When a drone's boom is drawn up under its wing, two plugs on the boom enter two sockets inside the wing. Something has to hold those sockets in place.

Datum: midway between the sockets, X across and Y forward.
- Socket bodies: 32 mm diameter, 24 mm high, upright, at Y 28 and Y -28. Their contacts float, so they forgive small errors.
- Two metal ribs stand on either side, with their faces at X ±49.
- Spar faces stand at Y 85 and Y -132.
- Each plug pushes up with 50 N as it enters.
- It is dry in there, but it shakes in flight.
- One per wing, 120 a year, as light as possible.

A flat shelf glued between the two ribs is the shortest path for the load. I cut it by laser from 4 mm plywood, which is light and bonds well to the sockets.

It is 97.7 mm wide, so 0.14 mm is left for glue at each rib, and 108 mm long. That length leaves about 10 mm of wood beyond each socket and stays well clear of the spars. The two holes are 32.2 mm, a glue fit round the bodies, with 23.8 mm of wood between them.

Both plugs together push with 100 N. Taken as one load at mid-span, that bends the shelf by 2.4 N m. Across the holes 43.6 mm of width remains, with a section modulus of 116 mm³, so the stress is about 21 MPa. Three-ply birch of 4 mm bears about 60 MPa in bending along its face grain, but only about 10 MPa across it. The face grain must therefore run from rib to rib; cut the other way, the shelf could break as the plugs enter. The glued ends see 100 N over 860 mm², which is little.

CAD program (CadQuery, mm):

```python
"""Drop shelf. The point midway between the sockets lies at Y = -156 here, and Z = 0 at half the thickness. The face grain runs along X."""

import cadquery as cq

BOND = 0.2
SKIN_BOND = 0.14
RIB = 4
SADDLE_BOLT_X = 55
BOOM_RIB = 12
DROP_YS = (-128, -184)
DROP_BODY = (32, 24)

half = SADDLE_BOLT_X - BOOM_RIB / 2 - SKIN_BOND

result = (
    cq.Workplane("XY", origin=(0, sum(DROP_YS) / 2, 0))
    .box(2 * half, DROP_YS[0] - DROP_YS[1] + 2 * 26, RIB)
    .edges("|Z")
    .fillet(1)
    .faces(">Z")
    .workplane(origin=(0, 0, 0))
    .pushPoints([(0, y) for y in DROP_YS])
    .hole(DROP_BODY[0] + BOND)
)
```
